- Supports one end of the work on a dividing head's spindle and carries the bar that drives it round. Datum: the spindle's nose face.
- Spindle: Morse 4 socket, 31.267 mm at the mouth, narrowing 0.0519 mm per mm, 107 mm deep. An M16 drawbar comes from behind.
- Driver bar: 20 mm bore, 20 mm thick, clamped by an M8 screw halfway through its thickness. A nut and thread stand 11 mm out of its back and must clear the nose. The bar has to come off easily.
- Work: 60° centre holes, steel, up to 40 kg. Nearly all of that, taken as 400 N, can rest on this point, with 500 N of end thrust and 20 N m through the bar.
- Run-out at the point: 0.005 mm at most.
- Oil and iron dust; 200 a year.

The point must stay true under steel work, so the centre is O1 tool steel, turned, hardened to at least 60 HRC, and ground on taper, neck and point. The neck is included because hardening can move it by more than the bar's 0.02 mm of play.

The Morse 4 shank is 102.5 mm long and stops 4.5 mm short of the socket's end, so it seats on its taper alone. The taper runs on 6 mm past the mouth before the plain body begins, which keeps the body out of the socket. An M16 thread takes the drawbar. Its mouth has a 60° countersink, 18 mm across. Without it the part couldn't run between centres while taper and neck are ground; the 60° point turns in a hollow centre at the other end. The point is ground last, with the shank in a Morse 4 socket.

A shoulder 30 mm from the nose locates the driver bar and keeps the thread behind it 19 mm ahead of the nose's plane. The bar sits on a 19.98 mm neck. Its screw bears on a flat 1 mm deep, so a mark left by the screw stays below the surface and cannot jam the bar. Where the neck meets the shoulder, a relief groove 2 mm wide is turned down to 18.8 mm, with 0.5 mm radii at the bottom. A sharp corner there can crack in hardening, and the grinding wheel can't clear it. At 19.4 mm, a radius over 0.3 mm would foul the bar's bore.

The 60° point follows directly after the bar, to keep the overhang short. With the weight at the very tip, 36.8 mm from the shoulder, the neck's bending stress is 400 × 36.8/783 = 19 MPa, and 400 × 36.8/652 = 23 MPa in the relief groove. Run-out is to be measured.

CAD program (FreeCAD, mm):

```python
"""Head centre."""

from math import radians, tan

import FreeCAD as App
import Part
from FreeCAD import Vector

PITCH = {3: 0.5, 4: 0.7, 5: 0.8, 6: 1, 8: 1.25, 10: 1.5, 12: 1.75, 16: 2}
SLIP = 0.02
TIGHT = 0.02
MT4 = (31.267, 0.0519, 102.5)
NOSE = 30
POINT_D = 20
DRIVER_Y = 60
DRIVER = (146, 44, 20)
DRAW_THREAD = (16, 24)  # DIN 228 A, for the drawbar
CENTRE_HOLE = 18  # across the 60 degree countersink at the thread's mouth, for grinding between centres
RELIEF = (18.8, 2, 0.5)  # diameter, width and corner radius of the groove between neck and shoulder


def half_section(*corners):
    """The half section of a turned piece: (diameter, z) or (diameter, z, chamfer) at each corner."""
    at = [Vector(c[0] / 2, 0, c[1]) for c in corners]
    points = []
    for k, c in enumerate(corners):
        sides = (at[k - 1], at[(k + 1) % len(at)])
        points += [at[k] + (s - at[k]).normalize() * c[2] for s in sides] if len(c) > 2 else [at[k]]
    return Part.Face(Part.makePolygon(points + points[:1]))


def turned(*corners):
    """A half section revolved about z."""
    return half_section(*corners).revolve(Vector(0, 0, 0), Vector(0, 0, 1), 360)


def tapped(d, depth):
    """A blind thread below z = 0, with its core hole two and a half pitches deeper."""
    pitch = PITCH[d]
    core, floor = d - pitch, -depth - 2.5 * pitch
    thread = Part.makeCylinder(d / 2, depth, Vector(0, 0, -depth))
    return thread.fuse(Part.makeCylinder(core / 2, 2.5 * pitch, Vector(0, 0, floor)))


def block(x, y, z):
    """A box between two values of x, y and z."""
    size, corner = [abs(b - a) for a, b in (x, y, z)], [min(pair) for pair in (x, y, z)]
    return Part.makeBox(*size, Vector(*corner))


def morse(taper, depth):
    return taper[0] - taper[1] * depth


POINT_AT = DRIVER_Y - NOSE + DRIVER[2]
FLAT_AT, FLAT_W, FLAT_R = POINT_AT - DRIVER[2] / 2, 10, POINT_D / 2 - 1  # for the driver's clamp screw


def point(d, z):
    """The corners of a 60 degree centre that begins at z."""
    return (d, z), (0.6, z + (d - 0.6) / 2 / tan(radians(30))), (0, z + (d - 0.6) / 2 / tan(radians(30)))


seat, d = DRIVER_Y - NOSE, POINT_D - SLIP

# MT4 shank
p = turned(
    (0, -MT4[2] + CENTRE_HOLE / 2 / tan(radians(30))),
    (CENTRE_HOLE, -MT4[2]),
    (morse(MT4, MT4[2]) + TIGHT, -MT4[2], 1),
    (morse(MT4, -6) + TIGHT, 6),
    (morse(MT4, -6) + TIGHT, seat, 1),
    (RELIEF[0], seat),
    (RELIEF[0], seat + RELIEF[1]),
    (d, seat + RELIEF[1]),
    *point(d, POINT_AT),
)
p = p.cut(block((-d, d), (-d, -FLAT_R), (FLAT_AT - FLAT_W / 2, FLAT_AT + FLAT_W / 2)))

thread = tapped(*DRAW_THREAD)
thread.Placement = App.Placement(Vector(0, 0, -MT4[2]), App.Rotation(Vector(1, 0, 0), 180))
p = p.cut(thread)

# Both corners at the bottom of the relief groove
corners = [e for e in p.Edges if isinstance(e.Curve, Part.Circle) and abs(e.Curve.Radius - RELIEF[0] / 2) < 0.001]
p = p.makeFillet(RELIEF[2], corners)

result = p.removeSplitter()
Part.show(result)
```
